The vertical slide of a screwdriving head needs a front cover that keeps fingers and dropped screws out of its belt and rails from the front. The slide moves behind it and reaches round both sides to carry the head in front, so the cover stands still in a narrow gap. The sides stay open for the slide's arms; there, separate guards at the belt's two wheels keep a finger from the nips.

Measure forward from the plane of the rails, sideways from the centre line and up from the slide's middle. Two end plates, 8 mm thick and 74 mm wide, offer landing faces 23 forward, centred at heights -116 and 153. Each has M3 threads 24 either side. The moving carriage's front face is 21 forward, stepping back to 18 beyond 32 sideways. Its arms start 40.5 sideways. The head's back plate passes 27 forward.

There is no load beyond a touch. Clean workshop, 600 a year, and it comes off for service.

Between the carriage at 21 mm and the head's plate at 27 mm there is room for thin sheet and flat screw heads, and little else. I take 1 mm 5052-H32 aluminium, laser cut, bent and anodised silver.

The sheet lies on the end plates at 23 mm, so it is 2 mm clear of the carriage behind and 3 mm clear of the head's plate in front. Button-head M3 screws stay within that 3 mm.

A flat strip 277 mm long would flap, so both long edges are bent back. The lips reach to 19 mm, 1 mm short of the carriage's step at 18 mm. They also narrow the gap through which a screw could fall in, but only from 23 to 19 mm on each side. A finger or a screw still gets in there, and the cover can't close the gap, because the carriage passes through it. The guards keep a finger from the belt's nips but not from the moving carriage, so the slide must be switched off before anyone reaches in.

The cover is 78 mm wide over the lips. That leaves 1.5 mm to the carriage's arms on each side and 1 mm between each lip and the end plates. Four plain holes hold it.

The part in CadQuery (millimetres):

```python
"""Z cover. x runs up from the slide's middle, y sideways from the centre line, and z forward from the back of the sheet, which lies 23 mm in front of the plane of the rails."""

import cadquery as cq

CLEAR = {3: 3.4, 4: 4.5, 5: 5.5, 6: 6.6, 8: 9.0}
THIN = 1
Z_BED = (-112, 149)
Z_BED_W = 80
Z_END_T = 8
Z_COVER_SCREWS = 24

BEND = 1  # inside bend radius
LIP = 4  # depth of the side lips behind the back of the sheet

half = Z_BED_W / 2 - 1
length = Z_BED[1] - Z_BED[0] + 2 * Z_END_T
middle = (Z_BED[0] + Z_BED[1]) / 2

inside = (
    cq.Workplane("XY", origin=(middle, 0, -LIP))
    .box(length, 2 * (half - THIN), LIP, centered=(True, True, False))
    .edges("|X and >Z")
    .fillet(BEND)
)

cover = (
    cq.Workplane("XY", origin=(middle, 0, -LIP))
    .box(length, 2 * half, LIP + THIN, centered=(True, True, False))
    .edges("|X and >Z")
    .fillet(BEND + THIN)
    .cut(inside)
)

screws = (
    cq.Workplane("XY", origin=(middle, 0, 0))
    .rarray(length - Z_END_T, 2 * Z_COVER_SCREWS, 2, 2)
    .circle(CLEAR[3] / 2)
    .extrude(THIN)
)

result = cover.cut(screws)
```
